When a prosthetic knee is fully bent, its head must land on something quiet that doesn't mark it. Design that block. Measure from the knee axis.

It sits in a channel of the aluminium shin frame, 40 mm wide. The channel's front wall is 32 mm ahead of the axis; its roof is 13.5 mm below the axis, with 10.5 mm corner radii. The wall has two countersunk holes for M3 screws, 23 mm below the axis and 12 mm either side of the middle.

At 112.5 degrees the head's flat underside lies in a plane 14 mm from the axis, leaning 13.5 degrees from the vertical with its top forward. The head is 37.8 mm wide with a 12.2 mm slot in the middle. With the knee straight, it hangs to 14 mm below the axis, as far as 19 mm ahead. A damper swings below, so stay within 35 mm of the axis's height.

Assume that the full 150 N m of knee moment lands here. We need 150 a year.

The block works in compression between the head and the channel's wall, so a tough plastic will do. I mill it from acetal, which is quiet against the aluminium head and needs no mould.

It stands from 15 to 28 mm below the axis and fills the depth from the wall to the landing plane: 24.3 mm at the bottom, 21.2 at the top. The rear face is cut at 13.5 degrees, so the head lands flat and not on an edge.

The contact is about 300 mm² on both sides of the head's slot, some 18 mm along the plane from the axis. So 150 N m press with about 8.2 kN, or 27 MPa.

Its width of 37.8 mm leaves 1.1 mm a side. The upper corners have a 7.5 mm radius to clear those of the channel. Two M3 threads, 9 mm deep, take the screws. The wall takes the forward push; the slope also drives the block down with 1.9 kN, which friction and the screws must hold, still to be tested.

The part in build123d (millimetres):

```python
"""Flexion stop. x points forward and z up from the sole; the knee axis runs along y at x = -3, z = 522."""

import math
from collections import namedtuple
from build123d import *

X = Vector(1, 0, 0)
Y = Vector(0, 1, 0)
SIDES = (-1, 1)
CUT, KEEP = Mode.SUBTRACT, Mode.INTERSECT
COARSE = {2: 0.4, 2.5: 0.45, 3: 0.5, 4: 0.7, 5: 0.8, 6: 1, 8: 1.25}
DRILL_POINT = 140
Bore = namedtuple("Bore", "at way d depth kind pitch sink angle", defaults=("drill", 0, 0, 90))


def sin(degrees):
    return math.sin(math.radians(degrees))


def cos(degrees):
    return math.cos(math.radians(degrees))


def tan(degrees):
    return math.tan(math.radians(degrees))


def along(at, way):
    """The place of a piece whose z axis points that way."""
    return Plane(origin=at, z_dir=way).location


KNEE, KNEE_RANGE = Vector(-3, 0, 522), 112.5
HEAD_HALF = 18.9
HEAD_R = 14
CHIN = 36
FRAME_IN = 20
WEB_IN = 29
GUSSET_R = 10.5
STOP_Z, STOP_SCREWS, STOP_LEAN = (494, KNEE.Z - HEAD_R - 1), [(s * 12, 499) for s in SIDES], 90 + CHIN - KNEE_RANGE
STOP_FACE = [(KNEE.X + (HEAD_R - (KNEE.Z - z) * sin(STOP_LEAN)) / cos(STOP_LEAN), z) for z in STOP_Z]
STOP_HOLES = [Bore((WEB_IN, y, z), -X, 3, 9, "tap") for y, z in STOP_SCREWS]


def outline(corners):
    """A face through the corners, each rounded by its own radius."""
    spots, bends = [Vector(*c[:2]) for c in corners], []
    for k, (corner, p) in enumerate(zip(corners, spots)):
        r = corner[2] if len(corner) > 2 else 0
        a, b = (spots[k - 1] - p).normalized(), (spots[(k + 1) % len(spots)] - p).normalized()
        half = math.acos(max(-1, a.dot(b))) / 2
        bends.append([p + a * (r / math.tan(half)), p + (a + b).normalized() * (r / math.sin(half) - r), p + b * (r / math.tan(half))] if r else [p])
    edges = []
    for bend, following in zip(bends, bends[1:] + bends[:1]):
        if len(bend) == 3:
            edges.append(Edge.make_three_point_arc(*bend))
        if (following[0] - bend[-1]).length > 1e-6:
            edges.append(Edge.make_line(bend[-1], following[0]))
    return Face(Wire(edges))


def side(corners, y0, y1, mode=Mode.ADD):
    """Extrudes an (x, z) outline."""
    extrude(Plane.XZ.offset(-y0) * outline(corners), y1 - y0, dir=Y, mode=mode)


def front(corners, x0, x1, mode=Mode.ADD):
    """Extrudes a (y, z) outline."""
    extrude(Plane.YZ.offset(x0) * outline(corners), x1 - x0, dir=X, mode=mode)


def pilot(hole):
    """Diameter and depth of what is drilled before a tap or reamer, and whether it ends in a point."""
    pitch = hole.pitch or COARSE.get(hole.d, 0)
    if hole.kind == "tap":
        return hole.d - pitch, hole.depth + 2 * pitch, True
    if hole.kind == "port":
        return hole.d - pitch, hole.depth + 1.7 * pitch, False
    if hole.kind == "ream" and hole.d <= 20:
        return round(hole.d - 0.2, 1), hole.depth + 0.6, True
    return hole.d, hole.depth, hole.kind == "drill"


def point_length(d):
    return d / 2 * cos(DRILL_POINT / 2) / sin(DRILL_POINT / 2)


def drill(holes):
    for hole in holes:
        d, depth, pointed = pilot(hole)
        mouth = [(hole.sink / 2, 0), (hole.d / 2, (hole.sink - hole.d) / 2 / tan(hole.angle / 2))] if hole.sink else [(hole.d / 2, 0)]
        beyond = [(d / 2, hole.depth), (d / 2, depth)] if depth > hole.depth else []
        section = outline([(0, 0), *mouth, (hole.d / 2, hole.depth), *beyond, (0, depth + pointed * point_length(d))])
        add(along(hole.at, hole.way) * Solid.revolve(Plane.XZ * section, 360, Axis.Z), mode=CUT)


low, high = STOP_Z
with BuildPart() as stop:
    front([(-HEAD_HALF, low, 1), (HEAD_HALF, low, 1), (HEAD_HALF, high, GUSSET_R - 3), (-HEAD_HALF, high, GUSSET_R - 3)], KNEE.X, WEB_IN)
    side([*STOP_FACE, (WEB_IN, high), (WEB_IN, low)], -FRAME_IN, FRAME_IN, KEEP)
    drill(STOP_HOLES)

result = stop.part
```
